A turns-counting dial needs a stationary floor to carry its works, held from turning by a panel tab 1.8 mm wide and 2 mm high, 18 mm from the axis and 135° round from the brake lever. Up from the panel face, it supports a knob hub with a 9.95 mm journal, a 14 mm drum above 6.25 mm and a circlip 16.2 mm across below 4.1 mm; a counting ring 42.1 mm across, at 4.1 mm; a pinion of 2.6 mm bore, 12 mm from the axis, from 6.2 to 10.6 mm; opposite it, at 14 mm, a brake lever 4 mm wide with a 4.2 mm bore, from 1 mm up, swinging 60°; a brake shoe 7 mm wide and 1.5 mm thick, at 6.2 mm; and a cover 44.8 mm wide inside. The lever presses the shoe on the drum with 30 N, which drags it round with 24 N; 3,000 a year, used up to 70 °C.

Posts, ribs, a pocket and bearing faces at many heights would take long to mill. Zinc die casting forms them together, with draft, and is stiff enough for the brake. Only the hub's hole is machined, reamed to 10 mm.

A slot 2 mm wide takes the panel's tab, between walls of 2 mm. The brake's 24 × 7 = 168 N·mm loads it with 168 / 18 = 9 N.

The floor is 1.5 mm thick, with a kerb that centres the counting ring. The deck in the middle is raised to 6.2 mm, which leaves a well beneath for the circlip. A 2.4 mm post carries the pinion.

The lever turns on a 4 mm post in a pocket whose walls slant 30° each way, so the walls are its stops. If the shoe's 30 N acted 6 mm up the bare post, its foot would see 180 / 6.3 = 29 MPa, which zinc bears. Two ribs, 7.1 mm apart, guide the shoe and take its drag. They stand 1.5 mm above the deck, level with the shoe.

The part in CadQuery (millimetres):

```python
"""Dial base."""

from math import cos, radians, tan
import cadquery as cq

PLAY = 0.05  # running fits
LOOSE, ROOM = 0.2, 0.3  # cut, cast and moulded fits; between pieces that pass each other
COVER_D = 46
COVER_T = 0.6
BASE_RIM_R, BASE_RECESS, WELL_R, WELL_Z = 20.5, 2.6, 9.5, 4.2
FLOOR_Z, DECK_R, DECK_Z, KERB_R, KERB_Z = 4.1, 10.7, 6.2, 21.2, 5.6
PAD = [(8.7, 3), (20, 9), (24, 9)]  # half outline of the pad under the brake
LUG_ANGLE, LUG_R, LUG_W, TAB_SLOT_W, TAB_SLOT_R = 135, 16.5, 6, 2, 21  # takes the panel's locating tab
RIM_BOSS_D, RIM_BOSS_ANGLES = 3.5, (180, 320)
PINION_POST_D, PINION_SEAT_D, PIVOT_D = 2.4, 5, 4
DRAFT, CAST_R = 1.5, 0.4  # cast and moulded pieces
JOURNAL_D = 10
SKIRT_Z = 10.9
MODULE = 0.75
HUB_TEETH = 24
PINION_TEETH = 8
RING_TEETH_Z = 7.6
LEVER_W = 4
LEVER_Z = 1
LEVER_L = 13
PIVOT_R = 14
SWING = 30
CAM_R = 1.4
CAM_THROW = 2.9
SHOE_R, SHOE_W, SHOE_T, SHOE_RIB, SHOE_RIB_L = 10.8, 7, 1.5, 1.2, 2.8
BASE_D = COVER_D - 2 * COVER_T - LOOSE
PINION_X = -MODULE * (HUB_TEETH + PINION_TEETH) / 2
SLOPE = tan(radians(DRAFT))


def revolved(points):
    """A solid of revolution about z from (radius, z) corners; a third number rounds the corner."""
    section = cq.Sketch().polygon([point[:2] for point in points] + [points[0][:2]])
    for r, z, radius in (point for point in points if len(point) == 3):
        section = section.vertices(cq.selectors.NearestToPointSelector((r, z, 0))).fillet(radius).reset()
    return cq.Workplane("XZ").placeSketch(section).revolve(360, (0, 0, 0), (0, 1, 0))


def drafted(outline, height):
    """A solid that widens by the draft, with sharp corners, from a horizontal outline."""
    foot = outline.val()
    end = foot.offset2D(abs(height) * SLOPE, "intersection")[0].translate(cq.Vector(0, 0, height))
    return cq.Workplane(obj=cq.Solid.makeLoft([foot, end], True))


# under the floor: brake pad, locating lug and feet
pads = drafted(cq.Workplane().polyline([(x, -y) for x, y in PAD] + PAD[::-1]).close(), WELL_Z)
lug_l = BASE_D / 2 - LUG_R
lug = drafted(cq.Workplane().moveTo(LUG_R + lug_l / 2, 0).rect(lug_l, LUG_W), WELL_Z)
pads = pads.union(lug.rotate((0, 0, 0), (0, 0, 1), LUG_ANGLE))
for angle in RIM_BOSS_ANGLES:
    boss = cq.Solid.makeCone(RIM_BOSS_D / 2, RIM_BOSS_D / 2 + WELL_Z * SLOPE, WELL_Z,
                             cq.Vector(BASE_RIM_R - RIM_BOSS_D / 4, 0, 0))
    pads = pads.union(cq.Workplane(obj=boss).rotate((0, 0, 0), (0, 0, 1), angle))
pads = pads.intersect(revolved([(0, 0), (KERB_R, 0), (KERB_R, BASE_RECESS), (DECK_R, BASE_RECESS),
                                (WELL_R, DECK_Z), (0, DECK_Z)]))

base = revolved([(0, WELL_Z), (WELL_R - PLAY, WELL_Z, CAST_R), (WELL_R, BASE_RECESS), (BASE_RIM_R - LOOSE, BASE_RECESS, CAST_R),
                 (BASE_RIM_R, 0), (BASE_D / 2, 0), (BASE_D / 2 - KERB_Z * SLOPE, KERB_Z), (KERB_R + PLAY, KERB_Z),
                 (KERB_R, FLOOR_Z), (DECK_R + LOOSE, FLOOR_Z, CAST_R), (DECK_R, DECK_Z), (0, DECK_Z)])
base = base.union(pads)

# slot for the panel's tab
slot = cq.Workplane().moveTo(LUG_R, 0).slot2D(2 * (TAB_SLOT_R - LUG_R), TAB_SLOT_W).extrude(BASE_RECESS, taper=DRAFT)
base = base.cut(slot.rotate((0, 0, 0), (0, 0, 1), LUG_ANGLE))

# the lever's pocket; its slanted walls are the stops
near = LEVER_W / 2 / cos(radians(SWING))
far = near + LEVER_L * tan(radians(SWING))
pocket = (
    cq.Workplane("XY", origin=(0, 0, LEVER_Z))
    .polyline([(PIVOT_R, -near), (PIVOT_R + LEVER_L, -far), (PIVOT_R + LEVER_L, far), (PIVOT_R, near)])
    .close()
)
base = base.cut(drafted(pocket, DECK_Z))
sweep_r = CAM_THROW + CAM_R + ROOM
base = base.cut(cq.Workplane(obj=cq.Solid.makeCone(sweep_r, sweep_r + DECK_Z * SLOPE, DECK_Z,
                                                   cq.Vector(PIVOT_R, 0, LEVER_Z))))

for x, d, foot, top in ((PIVOT_R, PIVOT_D, LEVER_Z, RING_TEETH_Z - ROOM), (PINION_X, PINION_SEAT_D, FLOOR_Z, DECK_Z),
                        (PINION_X, PINION_POST_D, DECK_Z, SKIRT_Z - ROOM)):
    post = cq.Solid.makeCone(d / 2, d / 2 - (top - foot) * SLOPE / 2, top - foot, cq.Vector(x, 0, foot))
    base = base.union(cq.Workplane(obj=post))

# ribs guide the shoe closely and take its drag
for side in (-1, 1):
    rib = (
        cq.Workplane("XY", origin=(0, 0, DECK_Z + SHOE_T))
        .moveTo(SHOE_R - ROOM - SHOE_RIB_L / 2, side * (SHOE_W + 2 * PLAY + SHOE_RIB) / 2)
        .rect(SHOE_RIB_L, SHOE_RIB)
    )
    base = base.union(drafted(rib, FLOOR_Z - DECK_Z - SHOE_T))

base = base.cut(cq.Workplane().circle(JOURNAL_D / 2).extrude(SKIRT_Z))

result = base
```
